A helicopter's camera stands on this part, which tilts with it. Crews change cameras, and each must be set so that it balances. Datum: the part's centre.

- Camera: up to 4 kg, 130 mm wide but 120 mm at its base, 120 mm long and 130 mm high, held from below by one 1/4-20 screw. The screw's place under the camera varies.
- Two cradle arms stand on top, with M3 threads 22 mm ahead and behind, 78.5 mm to each side. The heads of the tilt screws stand out from their inner faces, 95 mm above the tray, and reach to 70 mm from the centre.
- A socket with an 8 mm bush and an 11 mm flange on top of the tray, 36 mm behind and 76 mm to the left, takes the camera's lead.
- A sensor of 24 × 18 mm is glued underneath, 60 mm to the left.
- The whole swings between ring sides 186 mm apart.
- 2 g in a hard landing.
- 40 a year.

Balance asks for a screw that can sit almost anywhere, so the tray is a flat plate with three slots of 94 × 6.6 mm. They run sideways, 22 mm apart. The screw slides 87 mm along a slot, and the choice of slot sets it fore and aft, though only to within 11 mm. A 4 kg camera that far off balance leaves 0.43 N·m, which the tilt drive, rated at 2.4 N·m, has to hold.

The plate is 3 mm 6061-T6, laser-cut, 168 mm wide and 90 mm long. That covers the arms' feet and leaves 9 mm to the ring on each side. The slots cost little strength: across them 70 mm of width is left. A 4 kg camera at 2 g, taken as 78 N in the middle of the 157 mm between the arms, gives 3.1 N·m and 29 MPa there, which 6061-T6 stands easily.

The slots end 47 mm from the centre, so the sensor has whole metal to stick to. An 8.2 mm hole takes the socket, and four 3.4 mm holes the arms' screws.

The slots run sideways because the camera has little room that way: the tilt screws' heads stop its 130 mm body 5 mm to either side of the centre. From slots that ran fore and aft, 22 mm apart, a camera with its screw 11 mm off its middle would hit one head or the other. Along these slots it can stand in the middle with its screw up to 43 mm to either side. If its weight lies more than 5 mm off its middle, the roll drive, rated at 3 N·m, holds 0.04 N·m for each further millimetre.

The socket stands 76 mm to the left, so its flange begins 70.5 mm from the centre, just clear of a camera moved fully to the left. At 68 mm the flange would begin at 62.5 mm, and a 120 mm base could sit only 2.5 mm to the left.

CAD program (build123d, mm):

```python
"""Camera tray. x points aft and y to the right from its centre; z = 0 is its underside. A camera 130 wide (120 at its base), 120 long and 130 high stands on top."""

from build123d import *

ARM_Y = 75
ARM_T = 7
TRAY_T = 3
TRAY_BOLT = 22
CAMERA_SOCKET = (36, -76)  # its flange clears a camera that stands 5 to the left
CLEAR = {3: 3.4, 4: 4.5, 5: 5.5, 6: 6.6}
SIDES = (-1, 1)
CUT = Mode.SUBTRACT
TRAY_BOLTS = [(a * TRAY_BOLT, b * (ARM_Y + ARM_T / 2)) for a in SIDES for b in SIDES]

with BuildPart() as tray:
    with BuildSketch():
        RectangleRounded(90, 2 * (ARM_Y + ARM_T + 2), 8)
        with GridLocations(22, 0, 3, 1):
            SlotOverall(94, 6.6, rotation=90, mode=CUT)  # for the camera's 1/4-20 screw, which slides sideways
        with Locations(*TRAY_BOLTS):
            Circle(CLEAR[3] / 2, mode=CUT)
        with Locations(CAMERA_SOCKET):
            Circle(4.1, mode=CUT)
    extrude(amount=TRAY_T)

result = tray.part
```
